Each landing leg of a drone is a tube, 16 mm outside and 14 mm inside, held in a printed socket by an M3 bolt straight across it, and something must keep that bolt from crushing the thin wall. Taking the tube's upper end as datum, the bolt's axis lies 10 mm below it and the blind floor of the socket's 16.2 mm bore lies 2 mm above it; a hard landing pushes the leg against that floor with 137 N. Eight are needed a year, each light and fitted by hand.

The bolt needs solid material along its own line and little elsewhere. So the shank is a cross, not a full cylinder: a web 8 mm wide runs along the bolt and leaves 2.3 mm on each side of its 3.4 mm hole, while a 2 mm fin at right angles centres the plug.

The shank is 13.7 mm across, an easy push into the 14 mm bore, with a 1 mm chamfer to start it. At 37 mm long it can tilt by only about half a degree, which keeps the hole in line.

A 16 mm flange, 2 mm thick, fills the gap above the tube. It carries the landing load from the tube's rim to the socket: 137 N over 47 mm² is 2.9 MPa, which PA12 bears easily. I print it from nylon powder, flange down; eight a year would never pay for a mould.

CAD program (build123d, mm):

```python
"""Leg plug."""

from build123d import *

ON = (Align.CENTER, Align.CENTER, Align.MIN)
UNDER = (Align.CENTER, Align.CENTER, Align.MAX)
CUT = Mode.SUBTRACT
M3_CLEAR = 3.4
LEAD_IN = 0.5
PLUG_L, PLUG_FLANGE, PLUG_WEB, PLUG_FIN, PLUG_PLAY = 37, 2, 8, 2, 0.3  # plugs in the tubes' ends
LEG_D = 16
LEG_WALL = 1
LEG_START = 20
LEG_BOLT_S = 30
d = LEG_D
wall = LEG_WALL
bolt = LEG_START - LEG_BOLT_S

with BuildPart() as plug:
    Cylinder((d - 2 * wall - PLUG_PLAY) / 2, PLUG_L, align=UNDER)
    chamfer(plug.edges().sort_by(Axis.Z)[0], 2 * LEAD_IN)
    with GridLocations(PLUG_WEB + d, PLUG_FIN + d, 2, 2):
        Box(d, d, PLUG_L, align=UNDER, mode=CUT)
    Cylinder(d / 2, PLUG_FLANGE, align=ON)
    with Locations(Pos(0, 0, bolt) * Rot(90, 0, 0)):
        Hole(M3_CLEAR / 2)

result = plug.part
```
